Job: close a 690 V busbar case, hold its three copper conductors and insulate them from each other. Datum: middle of the face that rests on the case rim, y rearward, z up.

**Conductors.** Spines 1.52 thick, 6.7 high and 96 long, top edges at z = 0, centred at (−14, −4), (0, 0) and (14, 4). Each has a notch 1.3 wide and 1.95 deep at its middle, and stems 6 wide there and 45 either side. Midway between spines, some stems cross rearward below z = −14.8.

**Case.** 130 × 13 outside, 128 × 11.4 inside at the rim, sides drafted 0.5°. Floor ribs reach z = −12.9; posts 5 × 1 rise under each spine at x = ±22.5 to z = −6.75. Windows 6 wide, z = −5.5 to −2.6, at x = −38 in front and +38 behind.

**Duty.** Between phases 5.5 mm clearance and 10 mm creepage; gaps under 1.5 mm count as bridged. A hand pushes on top with 200 N. A fault drives spines apart with 1.25 N/mm. It must open only with a tool. 50,000 a year.

Insulation comes first. Two barriers moulded in one with the plate leave no joint over the spines. They hang 12.7 mm, 0.2 mm short of the floor ribs, and the air path round a tip is √(1.68² + 6²) + 0.65 = 6.9 mm.

The middle channel is 4.66 mm wide, so its spine clears both barriers by over 1.5 mm and does not bridge the creepage path. The outer channels need only 1.6 mm.

Six pairs of ribs, 1.42 mm apart, grip each spine, and ramps lead it in. A 1.3 mm key in each notch fixes its place lengthwise. The push goes straight from the plate into the spines' top edges.

PA6 V0, injection moulded and unfilled, fills barriers that taper from 0.87 to 0.65 mm. The plate is 1.3 mm thick, so the barrier roots stay under 70 % of it.

A skirt locates the cover in the case. Two catches on it stand 0.7 mm proud and lock in the windows; a 4 × 0.6 mm slot above each takes a blade.

CAD program (CadQuery, mm):

```python
"""Cover. The origin lies on the face that rests on the rim."""

import math

import cadquery as cq

DEVICES, DEVICE_PITCH, POLE_PITCH = 3, 45, 14
LENGTH, DEPTH, HEIGHT, COVER_T = 130, 13, 19.5, 1.3
RIM_Z = HEIGHT - COVER_T
WALL, SIDE_T, DRAFT = 1, 0.8, 0.5  # floor and ends; long sides, which the skirt lines
PLAY = 0.3
COVER_PLAY = 0.05
CORNER_R = 0.7
EDGE_R = 0.5
WINDOW_TOP = 15.6
CATCH_X = 38
PRY_W, PRY_H = 4, 0.6
CATCH_W, BARB, BARB_LAND, BARB_H, LATCH_PLAY = 5.2, 0.7, 0.7, 2.5, 0.25
BARB_Z = WINDOW_TOP - RIM_Z - LATCH_PLAY
SKIRT_INSET = SIDE_T + COVER_PLAY
SKIRT_T, BARRIER_T, CHANNEL_W = 0.85, 0.87, 1.6  # at their roots
SKIRT_H, LEAD_R = 12.7, 0.25  # of skirt and barriers
RIB_T, RIB_H, RIB_LEAD, RIB_PITCH, CRUSH = 0.8, 6, 2.5, 4, 0.05  # crush ribs, and what each gives
KEY_W, KEY_H = 1.3, 1.3
COPPER_T = 1.52
SPINE_PITCH = DEPTH / 2 - SKIRT_INSET - SKIRT_T - CHANNEL_W / 2
MIDDLE_W = 2 * (SPINE_PITCH - BARRIER_T) - CHANNEL_W  # channel of L2
SPINES = [(pole * POLE_PITCH, pole * SPINE_PITCH) for pole in (-1, 0, 1)]
CATCHES = [(-CATCH_X, -DEPTH / 2), (CATCH_X, DEPTH / 2)]


def hanging(length, width, height, taper=DRAFT):
    """A drafted block that hangs from z = 0 and narrows downward by taper."""
    return cq.Workplane("XY").rect(length, width).extrude(-height, taper=taper)


def crush_ribs(width):
    """Two facing ribs for a channel of that width; their ramps lead the spine in."""
    grip, root = COPPER_T / 2 - CRUSH, (width + SKIRT_T) / 2
    gap = (
        cq.Workplane("YZ")
        .polyline([
            (grip, 0), (grip, -RIB_H), (root, -RIB_H - RIB_LEAD),
            (-root, -RIB_H - RIB_LEAD), (-grip, -RIB_H), (-grip, 0),
        ])
        .close()
        .extrude(RIB_T, both=True)
    )
    return hanging(RIB_T, 2 * root, RIB_H + RIB_LEAD).cut(gap)


skirt_l, skirt_w = LENGTH - 2 * WALL - PLAY, DEPTH - 2 * SKIRT_INSET
channel_l = skirt_l - 2 * WALL
flare = 2 * SKIRT_H * math.tan(math.radians(DRAFT))  # what a channel gains from root to mouth

# The skirt locates the cover and keeps the copper over 12 of creepage from seam and windows
cover = hanging(skirt_l, skirt_w, SKIRT_H).edges("not(<Z or >Z)").fillet(EDGE_R)

# Three channels leave two phase barriers. L2 and the cranks clear these by more than the 1.5 that
# creepage bridges (IEC 60664-1, pollution degree 3), so it is over 10 between phases
for (x, y), width in zip(SPINES, (CHANNEL_W, MIDDLE_W, CHANNEL_W)):
    channel = (
        cq.Workplane("XY", origin=(0, y, -SKIRT_H))
        .rect(channel_l + flare, width + flare)
        .extrude(SKIRT_H, taper=DRAFT)
    )
    cover = cover.cut(channel)
    # Two pairs of ramped crush ribs grip the spine over each of its stems
    ribs = crush_ribs(width)
    for device in range(DEVICES):
        stem_x = x + (device - (DEVICES - 1) / 2) * DEVICE_PITCH
        for rib_x in (stem_x - RIB_PITCH / 2, stem_x + RIB_PITCH / 2):
            cover = cover.union(ribs.translate((rib_x, y, 0)))

cover = cover.edges("<Z").fillet(LEAD_R)  # leads the spines in, and the skirt past the rim

# A key in the notch of each spine sets the pole pitch
keys = cq.Workplane("XY").pushPoints(SPINES).rect(KEY_W, CHANNEL_W + PLAY).extrude(-KEY_H)

plate = (
    cq.Workplane("XY")
    .placeSketch(cq.Sketch().rect(LENGTH, DEPTH).vertices().fillet(CORNER_R))
    .extrude(COVER_T, taper=DRAFT)
    .edges(">Z")
    .fillet(EDGE_R)
)
cover = cover.union(keys).union(plate)

# Catches: the ramp bows the housing's wall out, and the square shoulder locks in its window
catch = (
    cq.Workplane("YZ", origin=(-CATCH_X, -DEPTH / 2 + SKIRT_INSET, 0))
    .polyline([
        (2 * COVER_PLAY, BARB_Z), (-BARB, BARB_Z), (-BARB, BARB_Z - BARB_LAND),
        (2 * COVER_PLAY, BARB_Z - BARB_H),
    ])
    .close()
    .extrude(CATCH_W / 2, both=True)
)
cover = cover.union(catch).union(catch.rotate((0, 0, 0), (0, 0, 1), 180))

# pry slots
slots = cq.Workplane("XY").pushPoints(CATCHES).rect(PRY_W, 2 * SIDE_T).extrude(PRY_H)

result = cover.cut(slots)
```
